- Holds an ironless linear motor's coil unit under its carriage. Passes on 98 N peak thrust along X and 12 W of heat.
- Datum: X along the travel from the coils' middle, Y from the stage's centre line, Z up from its underside.
- Carriage: flat underside at Z 42, with 4.5 mm holes at Y 22.5, X ±10 and ±38.
- Coil unit: epoxy root 126 × 12 mm, Y 17.5 to 25.5, about Z 18.5; a jig places it. Leads rise in a 7 mm bush at X 20, Y 22.5, a sensor's at X 0, Y 20.5.
- Hall board, 30 mm long, tracked underside at Z 17: holes at Y 22.5, X −90.5 and −69.5; middle switch exactly at X −80.
- Room: Y 16.5 to 29, above Z 6. Ball blocks fill Z 32 to 42 beyond X ±47; a read head starts at X 66.
- 180 a year.

Thrust and heat leave the coils by the same path, so the bar is one milled piece of 6061-T6, which conducts heat well.

The root lies in a pocket 8 mm deep, with 0.3 mm for glue above, below and at the ends. That lets a jig set the coils while the glue cures. The glued faces above and below measure about 1,800 mm², so peak thrust shears them with 98 / 1,800 = 0.05 MPa.

An 86 mm neck rises to the carriage between the ball blocks, about 4 mm clear of each, and takes four M4 screws. Beyond the neck the bar stops at Z 30, 2 mm beneath the blocks.

A 30 mm shelf at one end carries the Hall board. The board's edge lies against a shoulder at X −65, which puts the middle switch at X −80 without adjustment. The shelf is relieved by 1 mm under the board's tracks.

The part in OpenSCAD (millimetres):

```openscad
// Coil bar. Takes thrust and heat from the coils to the carriage; its shelf carries the Hall board

$fn = 96;
eps = 0.01;

CUTTER_R = 3.5;
FLOOR_Z = 6;
LEDGE_Z = 29;
BLOCK_H = 13;
POLE_PITCH = 15;
MAGNET_T = 4;
MAGNET_GAP = 9;
YOKE_T = 4;
SPINE_H = MAGNET_GAP + 2 * MAGNET_T;
MOTOR_Z = FLOOR_Z + YOKE_T + SPINE_H / 2;
COILS = 6;
COIL_PITCH = POLE_PITCH * 4 / 3;
COIL_T = 7.4;
// the casting in the bar; a jig sets the fin from the bar's top while the glue cures
ROOT_L = 126;
ROOT_T = 12;
ROOT_Y = 25.5;
BOND_LINE = 0.3;
BAR_L = 130;
BAR_Y = [17.5, 27.5];
BAR_Z = [9, 30];
BAR_NECK_L = 86;
BAR_MID_Y = (BAR_Y[0] + BAR_Y[1]) / 2;
SHELF_RELIEF = [14, 1];
BAR_SCREW_X = [-38, -10, 10, 38];
BAR_LEAD_X = COIL_PITCH;
SLEEVE_D = 7;
THERMISTOR_Y = 20.5;
THERMISTOR_HOLE = 3.5;
HALL_X = -(COILS - 1) / 2 * COIL_PITCH - 2 * POLE_PITCH;  // switches 1, 2 and 3 turn with the voltages U-V, V-W and W-U
HALL_Z = MOTOR_Z - 1.5;
HALL_L = -2 * HALL_X - BAR_L;
HALL_SCREW_PITCH = 21;
BODY_Z = LEDGE_Z + BLOCK_H;
PITCH = 0.7;  // M4

low = BAR_Z[0];
high = BAR_Z[1];
shelf_x = HALL_X - HALL_L / 2;

// Extrudes an outline of (x, z) from y[0] to y[1].
module along_y(y) {
    translate([0, y[1], 0])
        rotate([90, 0, 0])
            linear_extrude(y[1] - y[0])
                children();
}

module outline() {
    // the bar and its neck, with round inner corners
    offset(r = -CUTTER_R) offset(delta = CUTTER_R)
        union() {
            translate([-BAR_L / 2, low])
                square([BAR_L, high - low]);
            translate([-BAR_NECK_L / 2, low])
                square([BAR_NECK_L, BODY_Z - low]);
        }
    // the shelf
    translate([shelf_x, low])
        square([HALL_L + 1, HALL_Z - low]);
}

// A hole down from z = 0.
module drill(d, depth) {
    translate([0, 0, -depth])
        cylinder(d = d, h = depth + eps);
}

// A blind thread down from z = 0, drilled three pitches deeper.
module tap(d, pitch, depth) {
    core = (d - pitch) / 2;
    drilled = depth + 3 * pitch;
    rotate_extrude()
        polygon([
            [0, eps], [d / 2, eps], [d / 2, -depth], [core, -depth],
            [core, -drilled], [0, -drilled - 0.6 * core]
        ]);
}

difference() {
    along_y(BAR_Y) outline();

    // pocket for the casting's root
    along_y([BAR_Y[0] - eps, ROOT_Y])
        translate([0, MOTOR_Z])
            offset(r = CUTTER_R) offset(delta = -CUTTER_R)
                square([ROOT_L + 2 * BOND_LINE, ROOT_T + 2 * BOND_LINE], center = true);

    // clear of the board's tracks
    translate([HALL_X - SHELF_RELIEF[0] / 2, BAR_Y[0] - eps, HALL_Z - SHELF_RELIEF[1]])
        cube([SHELF_RELIEF[0], BAR_Y[1] - BAR_Y[0] + 2 * eps, SHELF_RELIEF[1] + eps]);

    for (x = BAR_SCREW_X)
        translate([x, BAR_MID_Y, BODY_Z])
            tap(4, PITCH, 8.5);

    translate([BAR_LEAD_X, BAR_MID_Y, BODY_Z])
        drill(SLEEVE_D, BODY_Z - MOTOR_Z - COIL_T / 2);

    translate([0, THERMISTOR_Y, BODY_Z])
        drill(THERMISTOR_HOLE, BODY_Z - MOTOR_Z);

    for (side = [-1, 1])
        translate([HALL_X + side * HALL_SCREW_PITCH / 2, BAR_MID_Y, HALL_Z])
            drill(2.5, HALL_Z - low + eps);
}
```
